- One sheet of the stator core of a 750 W servo motor. The finished stack is 63 mm long.
- It is shrunk into an aluminium housing with a 70 mm bore and must still grip at 100 °C, under 7.16 N m.
- Inside turns a rotor of 34 mm with eight poles, at up to 5,000 rpm (333 Hz in the iron).
- It carries 12 coils, one to a tooth, each of 38 turns of 0.9 mm wire. A finished coil builds up 4.4 mm on each side of its tooth, over a liner of 0.25 mm.
- Coils are wound by a nozzle that needs 2.4 mm of clear room between finished coils.
- A moulded insulator sits on each end of every tooth, with a 1.4 mm peg at radius 31.7 mm.
- Enough sheets for 20,000 motors a year.

In a closed ring, neighbouring coils would nearly touch and the nozzle couldn't pass. So the twelve teeth hang together by eleven webs, 0.55 mm thick, outside 0.8 mm holes at the rim. Opened straight, the teeth stand 17.65 mm apart. A coil over a 5 mm tooth is 14.3 mm wide, which leaves 3.35 mm before the liners' flaps.

- Sheet of 0.5 mm M400-50A limits eddy loss at 333 Hz and makes 126 sheets a stack. Stamping is the only process for 2.5 million a year.
- The yoke's cuts are sheared without scrap, so the housing presses them shut. The twelfth has a 0.5 mm vee that keys the chain's ends together, and a rim notch that clocks the stack.
- The outside is 70.1 mm. At 80 K of warming the housing gains 0.06 mm on the steel, so some grip remains.
- The bore is 35 mm, for a 0.5 mm air gap. Each tooth has a 1.5 mm hole for the pegs.

The model, in CadQuery:

```python
"""Lamination. Twelve teeth that hang together by eleven thin webs at the rim."""

from math import cos, radians, sin, tan
import cadquery as cq

STATOR_D = 70
SHRINK_FIT = 0.1
SLOTS = 12
LAMINATION_T = 0.5
STATOR_BORE, TOOTH_W, TOOTH_TIP, TOOTH_ROOT, SLOT_MOUTH, SLOT_R = 35, 5, 18.6, 30.8, 2.4, 0.7
HINGE_HOLE_D, HINGE_WEB, CLOSING_KEY, RIM_NOTCH_D = 0.8, 0.55, 0.5, 2.4
SHEAR_W = 0.04  # the yoke's cuts are sheared without scrap, and the housing presses them shut; they are drawn a hair open
PEG_HOLE_D = 1.5
PEG_R = 31.7


def polar(radius, angle):
    return radius * cos(radians(angle)), radius * sin(radians(angle))


def turn(point, angle):
    a = radians(angle)
    return point[0] * cos(a) - point[1] * sin(a), point[0] * sin(a) + point[1] * cos(a)


def slope(depth, draft):
    return depth * tan(radians(draft))


SLOT_ANGLE = 360 / SLOTS
PEGS = [polar(PEG_R, SLOT_ANGLE * k) for k in range(SLOTS)]

HALF_SLOT = SLOT_ANGLE / 2
SLOT_APEX, HINGE_R = TOOTH_ROOT / cos(radians(HALF_SLOT)), (STATOR_D + SHRINK_FIT - HINGE_HOLE_D) / 2 - HINGE_WEB
SLOT_ANGLES = [(k + 0.5) * SLOT_ANGLE for k in range(SLOTS)]
HINGES = [polar(HINGE_R, angle) for angle in SLOT_ANGLES[:-1]]
MOUTH_CORNER = turn((TOOTH_TIP, slope(TOOTH_TIP, HALF_SLOT) - SLOT_MOUTH / 2 / cos(radians(HALF_SLOT))), -HALF_SLOT)


def mirrored(side, middle):
    """An outline about the x axis, from one of its sides and the corner on the axis."""
    return [*side, middle, *[(x, -y) for x, y in reversed(side)]]


def slot():
    """A slot about the x axis, with its mouth, which runs out into the bore."""
    flank = [turn((x, TOOTH_W / 2), -HALF_SLOT) for x in (TOOTH_TIP, TOOTH_ROOT)]
    side = [(STATOR_BORE / 2 - 1.5, -SLOT_MOUTH / 2), MOUTH_CORNER, *flank]
    return (
        cq.Workplane("XY")
        .polyline(mirrored(side, (SLOT_APEX, 0)))
        .close()
        .extrude(LAMINATION_T)
        .edges("|Z")
        # all corners but those of the mouth
        .filter(lambda e: abs(e.Center().y) > SLOT_MOUTH / 2 + 0.1 or e.Center().x > TOOTH_ROOT)
        .fillet(SLOT_R)
    )


def yoke_cut(line):
    """A sheared cut along a line."""
    points = [(x, y + SHEAR_W / 2) for x, y in line] + [(x, y - SHEAR_W / 2) for x, y in reversed(line)]
    return cq.Workplane("XY").polyline(points).close().extrude(LAMINATION_T)


# From each slot into its hinge's hole. The last runs into the notch that clocks the stack, with a vee that keys the chain's two ends together.
start, notch = (SLOT_APEX - 0.5, 0), (STATOR_D - RIM_NOTCH_D) / 2
key = (SLOT_APEX + notch) / 2
hinge_cut = yoke_cut([start, (HINGE_R - HINGE_HOLE_D / 2 + 0.1, 0)])
closing_cut = yoke_cut(
    [start, (key - CLOSING_KEY, 0), (key, CLOSING_KEY), (key + CLOSING_KEY, 0), (notch + 0.1, 0)]
)
rim_notch = cq.Workplane("XY").center(STATOR_D / 2, 0).circle(RIM_NOTCH_D / 2).extrude(LAMINATION_T)

hinge_slot = slot().union(hinge_cut)
closing_slot = slot().union(closing_cut).union(rim_notch)

lamination = (
    cq.Workplane("XY")
    .circle((STATOR_D + SHRINK_FIT) / 2)
    .circle(STATOR_BORE / 2)
    .pushPoints(PEGS)
    .circle(PEG_HOLE_D / 2)
    .pushPoints(HINGES)
    .circle(HINGE_HOLE_D / 2)
    .extrude(LAMINATION_T)
)
for angle in SLOT_ANGLES[:-1]:
    lamination = lamination.cut(hinge_slot.rotate((0, 0, 0), (0, 0, 1), angle))
lamination = lamination.cut(closing_slot.rotate((0, 0, 0), (0, 0, 1), SLOT_ANGLES[-1]))

result = lamination
```
